- Closes the bore of a 380 bar relief valve and backs its spring. The works set the pressure; a user must not be able to raise it by tightening.
- Datum: the flat face, 16 mm wide, where the bore opens on the cylinder's underside. Depths count inward.
- The mouth is threaded M8 × 1 to 9.9 mm deep. From 11.5 mm the bore is 6 mm.
- Spring: 5.6 mm outside, 3.4 mm inside, about 33 N/mm. It bears with 67 N on a shim ring, 3 × 5.9 mm and 0.1 to 1 mm thick, whose outer face must lie at 16 mm.
- The valve's seat is 1.5 mm across.
- A pin on the ball's carrier ends at 23 mm and needs room to move.
- The spring's room holds oil at reservoir pressure, up to 70 °C. It must not leak, and an O-ring of 3.5 × 1.5 mm is available.
- Yearly need: 3,000.

The setting must not depend on how far the screw is turned. So it has a 12 mm head that is drawn tight on the cylinder's face, and its shoulder then always stands 16 mm deep. Only the shim can raise the pressure: 0.1 mm adds 3.3 N, or 3.3 / 1.77 = 1.9 N/mm², about 19 bar.

A stub, 2.9 mm across and 2.5 mm long, centres shim and spring. It ends at 18.5 mm, which leaves 4.5 mm to the carrier's pin.

The nose is 5.9 mm across, for the 6 mm bore. Its O-ring groove has a 3.6 mm floor, so the 1.5 mm ring is squeezed into 1.2 mm. A groove under the head ends the thread, so that the head can seat.

The screw holds only the spring's 67 N and reservoir pressure. I turn it from free-cutting 11SMnPb30: nose, groove and thread in one chucking, then a 4 mm hexagon socket from the other end.

CAD program (CadQuery, mm):

```python
"""Relief adjuster. M8 x 1 screw whose nose carries an O-ring, the shim and the relief spring. Its head is drawn tight on the cylinder, so the setting cannot be wound up.
z counts outward from the shoulder that carries the shim; the cylinder's face lies at z = 16."""

import math
import cadquery as cq

FINE_THREAD = (8, 1)
RELIEF_BORE = 6
ADJUSTER_L = 16
ADJUSTER_NOSE = 7.5
ADJUSTER_GROOVE = (3.6, 1.2, 2)
ADJUSTER_HEAD = (12, 3.5)
SHIM = (3, 5.9, 0.5)
THREAD_RELIEF = 1.6
ADJUSTER_PROFILE = [(SHIM[0] / 2 - 0.4, -2.5), (SHIM[0] / 2 - 0.05, -2), (SHIM[0] / 2 - 0.05, 0),
                    (RELIEF_BORE / 2 - 0.25, 0), (RELIEF_BORE / 2 - 0.05, 0.3), (RELIEF_BORE / 2 - 0.05, ADJUSTER_NOSE - 1), (4, ADJUSTER_NOSE), (4, ADJUSTER_L),
                    (ADJUSTER_HEAD[0] / 2, ADJUSTER_L), (ADJUSTER_HEAD[0] / 2, ADJUSTER_L + ADJUSTER_HEAD[1] - 0.5), (ADJUSTER_HEAD[0] / 2 - 0.5, ADJUSTER_L + ADJUSTER_HEAD[1])]
PLUG_SOCKET = (4, 2.8)


def turn_z(profile):
    """Revolves a half section (r, z) about z."""
    return cq.Workplane("XZ").polyline(profile).close().revolve(360, (0, 0, 0), (0, 1, 0))


def to_axis(profile, bore_d=0):
    """The half section between a turned profile and the axis, or a plain bore."""
    return [(bore_d / 2, profile[0][1]), *profile, (bore_d / 2, profile[-1][1])]


def drill(z, d, depth):
    """A hole down from z that ends in a 118 degree point."""
    return turn_z([(0, z), (d / 2, z), (d / 2, z - depth), (0, z - depth - 0.3 * d)])


def hexagon(z, key, height):
    """A hexagon of that key size from z."""
    return cq.Workplane("XY", origin=(0, 0, z)).polygon(6, 2 * key / math.sqrt(3)).extrude(height)


def key_socket(z, key, depth):
    """A broached hexagon under the face at z, in its pilot hole."""
    return drill(z, key + 0.1, depth + 0.5).union(hexagon(z - depth, key, depth))


def groove(d, start, width):
    """The ring that cuts a groove in a shaft."""
    return cq.Workplane("XY", origin=(0, 0, start)).circle(d / 2 + 6).circle(d / 2).extrude(width)


def relief(d, start):
    """The groove at the end of a thread of that diameter."""
    return d - 1.4, start, THREAD_RELIEF


adjuster = (
    turn_z(to_axis(ADJUSTER_PROFILE))
    .cut(groove(*ADJUSTER_GROOVE))
    .cut(groove(*relief(FINE_THREAD[0], ADJUSTER_L - THREAD_RELIEF)))
    .cut(key_socket(ADJUSTER_PROFILE[-1][1], *PLUG_SOCKET))
)

result = adjuster
```
